A swinging fork carries the lower edge of a carton row on a rank of these fingers. Each is fixed to the front of a bar. Sizes are from the axis of its M8 thread and from the bar's front face.

- The bar reaches 17 mm above the thread and 33 mm below. Threads are 75 mm apart.
- The cartons' undersides lie 54 mm below the thread, and their near faces 35 mm in front of the bar. At least 50 mm of each carton must be carried.
- A fixed jaw stands 18 to 30 mm in front of the bar, and ends 39 mm below the thread.
- The fork swings back 12° about an axis 382 mm above the thread and 75 mm in front of the bar. The tips must then be behind the jaw.
- They enter between 50 mm conveyor rollers at 75 mm pitch, and sometimes strike them.
- Load: 150 N at the tip. Food plant, splashed; 4,800 a year.

An L-shaped strip does the job: a short upright on the bar, and a foot that runs under the jaw. It reaches 100 mm from the bar, so 65 mm lie under the carton. After the 12° swing the tip is 9 mm behind the jaw.

The strip is 20 × 5 mm. On its arc the foot passes the cartons' near edge up to 1.8 mm above its final height, so if it went in level with the roller tops it would catch them. The gripper must go in 3 mm lower, and lift once the fork is shut. The foot then dips to 8.7 mm below the roller tops, where the gap is 37 mm, which leaves 8.5 mm on each side. At 150 N the upright sees 150 × 97.5 / 83 = 176 MPa, the inside of the tight bend about 210 MPa, and the tip sinks about 2 mm. A thicker foot would drop the cartons farther when it draws out.

Splashes call for stainless steel, and knocks from rollers for a hard one. Grade 420 is laser-cut and folded soft, to an 8 mm inside radius, then hardened to 46 HRC. Tumbling takes off the sharp edges. One 9 mm hole takes one screw, so a damaged tine is changed alone.

The model, in FreeCAD:

```python
"""Tine. The M8 thread's axis is at x = 0, z = -492, and the bar's front face at y = 135. The near side, to which the foot points, is -y."""

import math
import FreeCAD as App
import Part
from FreeCAD import Vector

CLEAR = {3: 3.4, 4: 4.5, 5: 5.5, 6: 6.6, 8: 9, 10: 11, 12: 13.5, 16: 17.5, 20: 22}
TINE_WIDE = 20
TINE_T = 5
TINE_REACH = 100
TINE_UNDER = -551
TINE_SCREW_Z = -492
TINE_BACK = 135

radius = 8  # inside the bend
TINE_KNEE = TINE_UNDER + TINE_T + radius
top = TINE_SCREW_Z + 15
bend_y = TINE_BACK - TINE_T - radius


def spot(y, z):
    """A point of the side profile."""
    return Vector(-TINE_WIDE / 2, y, z)


def bend(r):
    """The quarter arc from the upright to the foot."""
    run = r * math.sqrt(0.5)
    return Part.Arc(
        spot(bend_y + r, TINE_KNEE),
        spot(bend_y + run, TINE_KNEE - run),
        spot(bend_y, TINE_KNEE - r),
    ).toShape()


# Side profile: the upright, the bend and the foot
foot = Part.makePolygon([
    spot(bend_y, TINE_UNDER),
    spot(TINE_BACK - TINE_REACH, TINE_UNDER),
    spot(TINE_BACK - TINE_REACH, TINE_UNDER + TINE_T),
    spot(bend_y, TINE_UNDER + TINE_T),
])
upright = Part.makePolygon([
    spot(TINE_BACK - TINE_T, TINE_KNEE),
    spot(TINE_BACK - TINE_T, top),
    spot(TINE_BACK, top),
    spot(TINE_BACK, TINE_KNEE),
])
profile = Part.Wire([bend(radius + TINE_T), *foot.Edges, bend(radius), *upright.Edges])
piece = Part.Face(profile).extrude(Vector(TINE_WIDE, 0, 0))

# Rounded top corners
top_corners = [
    e for e in piece.Edges
    if abs(e.CenterOfMass.z - top) < 0.01 and abs(abs(e.CenterOfMass.x) - TINE_WIDE / 2) < 0.01
]
piece = piece.makeFillet(4, top_corners)

# Clearance hole for the M8 screw
hole = Part.makeCylinder(CLEAR[8] / 2, TINE_T + 2, Vector(0, TINE_BACK + 1, TINE_SCREW_Z), Vector(0, -1, 0))

result = piece.cut(hole)
Part.show(result)
```
